One of two side plates that join a drone's arm to its motor mount and landing foot. This one is on the right, looking outward. Datum: the rotor's axis at floor level; x outward, z up.

- Arm tube: 20 mm wide, axis at z = 26, ending at x = -20, with M2.5 threaded spacers across it at x = -47 and -27.
- Foot core: 16 mm wide, with M2.5 threaded spacers at x = 33, z = 5.5 and 44.5.
- Motor plate: rests on the cheeks at z = 32. Its 15.6 mm wide tongue reaches x = 26 between them.
- A cross bar, 8 mm wide with its top at z = 18.6, pulls up under the cheeks at x = 0.
- The motor turns within 22 mm of the axis above z = 44. Blades pass above z = 65.
- Landing: 170 N upward at x = 33, shared by the two plates.
- 1,200 a year.

The plate has to step in from a 20 mm tube to a 16 mm foot. I laser-cut it from 2 mm 5052-H32 and make the step with two 15° bends of 2 mm inside radius, between x = -19.5 and -11. This alloy takes such bends without cracking.

Over the rotor's axis the outline is a beam 15 mm high, with the motor plate on top. Its worst section is at x = -20: 170 N × 53 mm on two plates is 60 MPa, about a third of yield. A notch 8.4 mm wide locates the bar and leaves 13.4 mm of height, where stress reaches 53 MPa at the notch's inner edge.

Outward, the leg runs from the floor to z = 51 and stays clear of the motor. Inward, the plate widens to 25 mm on the tube. Windows lighten both ends.

The four screw holes are 2.7 mm, countersunk to 4.8 mm, so the heads lie nearly flush. There is also a 2 mm eye low on the leg.

CAD program (build123d, mm):

```python
"""Foot cheek right."""

import functools
import math
from build123d import *

ARM_Z = 26
TUBE = 20
CHEEK_T, FOOT_GAP, JOGGLE_AT, JOGGLE_ANGLE, JOGGLE_R = 2, 16, -19.5, 15, 2
BEAM_Z0, BEAM_Z1, BAR_T, BAR_W, CUT_PLAY = 17, 32, 4, 8, 0.4
CHEEK_OUTLINE = [(27.5, 0), (35.5, 0), (39.5, 5), (40, 45), (36, 51), (30.5, 51), (19, BEAM_Z1), (-20, BEAM_Z1), (-25, 38.5), (-54, 38.5), (-54, 31), (-52, 29),
                 (-52, 23), (-54, 21), (-54, 13.5), (-26, 13.5), (-20, BEAM_Z0), (18, BEAM_Z0)]
CHEEK_WINDOWS = [(31, 25, 8.5, 6.5), (33, 36.5, 5, 2.6), (32.5, 12, 5.5, 4.2), (-37, 25.5, 11, 4.2), (-48, 34.5, 5, 2.6), (-48, 17.5, 5, 2.6), (-33, 34.5, 5, 2.6), (-33, 17.5, 5, 2.6)]
TUBE_BOLTS, FOOT_BOLTS = [(-47, ARM_Z), (-27, ARM_Z)], [(33, 44.5), (33, 5.5)]
CHEEK_HOLE = 2.7
CHEEK_SINK = 4.8
CHEEK_EYE = (34, 18)
CHEEK_EYE_D = 2
CLAMP_POST_L = 13
CLAMP_DRAW = 0.4  # the cross bar is screwed to two posts under the motor plate, outside the cheeks; they end this far above the bar, so that its screws, at 0.4 N m, squeeze the cheeks; the bar bends 0.1
BAR_Z = BEAM_Z1 - CLAMP_POST_L - CLAMP_DRAW - BAR_T


def rounded_outline(points, radius):
    """A closed outline with all its corners rounded."""
    with BuildSketch(mode=Mode.PRIVATE) as outline:
        Polygon(*points, align=None)
        fillet(outline.vertices(), radius)
    face = outline.sketch.face()
    return face if face.normal_at().Z > 0 else -face


def joggle():
    """The straight between the cheek's two bends, and the length that the whole joggle takes along the arm."""
    a, bends = math.radians(JOGGLE_ANGLE), 2 * JOGGLE_R + CHEEK_T
    straight = ((TUBE - FOOT_GAP) / 2 - bends * (1 - math.cos(a))) / math.sin(a)
    return straight, bends * math.sin(a) + straight * math.cos(a)


def cheek_outline():
    with BuildSketch(mode=Mode.PRIVATE) as outline:
        add(rounded_outline(CHEEK_OUTLINE, 1))
        with Locations((0, BAR_Z)):
            Rectangle(BAR_W + CUT_PLAY, 2 * BAR_T, mode=Mode.SUBTRACT)  # locates the clamp bar
        for x, z, w, h in CHEEK_WINDOWS:
            with Locations((x, z)):
                RectangleRounded(w, h, min(h / 2 - 0.1, 2), mode=Mode.SUBTRACT)
    return outline.sketch


@functools.cache
def make_foot_cheek_left():
    straight, _ = joggle()
    with BuildPart() as cheek:
        with BuildSketch():
            with BuildLine():
                sleeve_side = Line((-60, (TUBE + CHEEK_T) / 2), (JOGGLE_AT, (TUBE + CHEEK_T) / 2))
                bend_in = JernArc(sleeve_side @ 1, sleeve_side % 1, JOGGLE_R + CHEEK_T / 2, -JOGGLE_ANGLE)
                slope = PolarLine(bend_in @ 1, straight, -JOGGLE_ANGLE)
                bend_out = JernArc(slope @ 1, slope % 1, JOGGLE_R + CHEEK_T / 2, JOGGLE_ANGLE)
                PolarLine(bend_out @ 1, 60, 0)
                offset(amount=CHEEK_T / 2)
            make_face()
        extrude(amount=60)
        with BuildSketch(Plane.XZ):
            add(cheek_outline())
        extrude(amount=-TUBE, mode=Mode.INTERSECT)
        for bolts, inner in ((TUBE_BOLTS, TUBE / 2), (FOOT_BOLTS, FOOT_GAP / 2)):
            with Locations(*[Plane((x, inner + CHEEK_T, z), z_dir=(0, 1, 0)) for x, z in bolts]):
                CounterSinkHole(CHEEK_HOLE / 2, CHEEK_SINK / 2, CHEEK_T, 90)
        with Locations(Plane((CHEEK_EYE[0], FOOT_GAP / 2 + CHEEK_T, CHEEK_EYE[1]), z_dir=(0, 1, 0))):
            Hole(CHEEK_EYE_D / 2, CHEEK_T)
    return cheek.part


with BuildPart() as cheek:
    add(mirror(make_foot_cheek_left(), Plane.XZ, mode=Mode.PRIVATE))

result = cheek.part
```
